- Job: closes the top of a free-standing control cabinet and carries its stack light.
- Shell below: a folded sheet wall, 500 mm wide and 350 deep outside, its corners rounded to 4 mm outside. Its upper edge is level all round the back, the sides and the front lips. The lips are 35 wide, and a welded sill of 2 mm sheet, 430 long and 35 high, joins them at the top, flush with their faces and level with that edge.
- Stack light: 0.35 kg, 290 high. Its base is 56 across, and a neck of M22 passes through the roof to a nut. Seen from the door, its axis is 200 right of the cabinet's middle, halfway front to back.
- Surroundings: a packing hall with card dust, which must not fall in.
- Quantity: 160 a year.

A flat lid is enough here. It carries only a light of 0.35 kg, and the shell's edge holds it up all round, so it needs no folded rim for stiffness. I cut it by laser from 2 mm DC01, which takes the stack light's nut without buckling and welds easily to a thin wall.

The lid lies on top of the shell instead of inside it. Its outline is the shell's own, 500 x 350 with 4 mm corners. The seam then runs along an outside edge that the welder can reach, and no ledge is left to gather dust.

The one hole is 22.5 mm, half a millimetre over the light's neck. The base, 56 across, covers it fully, and 22 mm of flat sheet remains between base and edge.

The model, in CadQuery:

```python
"""Cabinet roof. Its underside is z = 0, with the origin at the cabinet's middle; +Y points to the door, so -X is on the right as seen from there."""

import cadquery as cq

PANEL_T = 2
CABINET_W = 500
CABINET_D = 350
LIGHT_AT = (-200, 0)
BUTTON_HOLE = 22.5


def plate(w, h, t, r, *holes):
    """A flat piece on z = 0 with (diameter, places) of holes."""
    part = cq.Workplane("XY").rect(w, h).extrude(t).edges("|Z").fillet(r)
    for d, points in holes:
        part = part.cut(cq.Workplane("XY").pushPoints(points).circle(d / 2).extrude(t))
    return part


result = plate(CABINET_W, CABINET_D, PANEL_T, 4, (BUTTON_HOLE, [LIGHT_AT]))
```
